Design the driven side of a desk robot arm's upper arm. It takes the shoulder servo's torque and carries the elbow, 80 mm away.

- At the shoulder, a two-armed plastic horn lies on the bar's inner face. Its hub is 7 mm across and points through the bar. Its arms reach 16.1 mm from the axis, with screw holes every 2 mm from 6 to 14 mm out, for 2 mm screws.
- At the elbow, 80 mm from the shoulder axis, the bar turns on an M3 screw that is fixed in another piece.
- A cross web joins this bar to its partner. Its tabs are 6 mm long and 3 mm thick, centred 26 and 66 mm from the shoulder on the line to the elbow. An M3 screw passes into the web at 36.5 mm.
- Torque at stall: 0.18 N m, in the plane of the bar.
- Swing: 120°, indoors.
- 3,000 a year.

The horn decides the shoulder end. A 7.15 mm hole centres its hub, and one slot, 2.3 mm wide and running from 8 to 14.5 mm out, takes the screw that draws the horn's arm down. The slot accepts the horn's hole at 10 or at 12 mm. At 10 mm, the stall torque puts 18 N on that screw.

The hub hole would leave only 1.4 mm each side in a 10 mm bar, so a 13 mm boss surrounds it and leaves 2.9 mm. It blends into the bar with 5 mm radii.

The rest is a plain strap 10 mm wide, laser-cut from 3 mm acrylic. Beside the horn slot, the full 180 N mm gives 180 x 5 / 247 = 3.6 MPa, so stiffness and strength are ample with the web's slots cut in it.

The elbow hole is 3.2 mm, a close running fit on M3. The web's screw has a free 3.3 mm hole, and the tab slots are 0.25 mm over size.

CAD program (build123d, mm):

```python
"""Right bar."""

import math
from build123d import *

T = 3
FIT = 0.25  # of a tab or nut in its slot; it takes the thickest sheet
CLEAR, EYE = 3.3, 3.2  # free fit on M3, and the closer hole that turns on it
PILOT = 2.6  # an M3 machine screw cuts its own thread in this hole, and the tight thread locks it
HORN_HUB = 7
HUB_FIT = 0.15
HORN_SLOT = (8, 14.5, 2.3)  # from, to, width
LINK = 80
BAR_W, BAR_BOSS = 10, 13
WEB_TOP = 69
WEB_TAB = 6
WEB_RIGHT_TABS = (26, WEB_TOP - WEB_TAB / 2)
WEB_RIGHT_SCREW = 36.5


def polar(r, angle):
    return Vector(r * math.cos(math.radians(angle)), r * math.sin(math.radians(angle)))


def holes(places, d):
    with Locations(*places):
        Circle(d / 2, mode=Mode.SUBTRACT)


def mortise(x0, x1, y0, y1):
    """The slot for a tab of these sizes."""
    with Locations(((x0 + x1) / 2, (y0 + y1) / 2)):
        Rectangle(abs(x1 - x0) + FIT, abs(y1 - y0) + FIT, mode=Mode.SUBTRACT)


def strap(x0, x1, width):
    with Locations(((x0 + x1) / 2, 0)):
        SlotCenterToCenter(x1 - x0, width)


def horn_seat(angles=(0,)):
    """The hole for a horn's hub, and a slot for each screw that draws its arm down."""
    start, end, width = HORN_SLOT
    Circle((HORN_HUB + HUB_FIT) / 2, mode=Mode.SUBTRACT)
    for angle in angles:
        with Locations(polar((start + end) / 2, angle)):
            SlotOverall(end - start, width, rotation=angle, mode=Mode.SUBTRACT)


def blend(sketch, x, boss, radius):
    """Rounds the inside corners where a boss at x meets its bar."""
    fillet([v for v in sketch.vertices() if abs(math.hypot(v.X - x, v.Y) - boss / 2) < 0.01 and abs(v.Y) > 1], radius)


tabs = WEB_RIGHT_TABS
screw = WEB_RIGHT_SCREW
driven = True

with BuildPart() as part:
    with BuildSketch() as sketch:
        strap(0, LINK, BAR_W)
        Circle(BAR_BOSS / 2)
        blend(sketch, 0, BAR_BOSS, 5)
        for x in tabs:
            mortise(x - WEB_TAB / 2, x + WEB_TAB / 2, -T / 2, T / 2)
        holes([(screw, 0)], CLEAR)
        holes([(LINK if driven else 0, 0)], EYE)
        if driven:
            horn_seat()
        else:
            holes([(LINK, 0)], PILOT)
    extrude(amount=T)

result = part.part
```
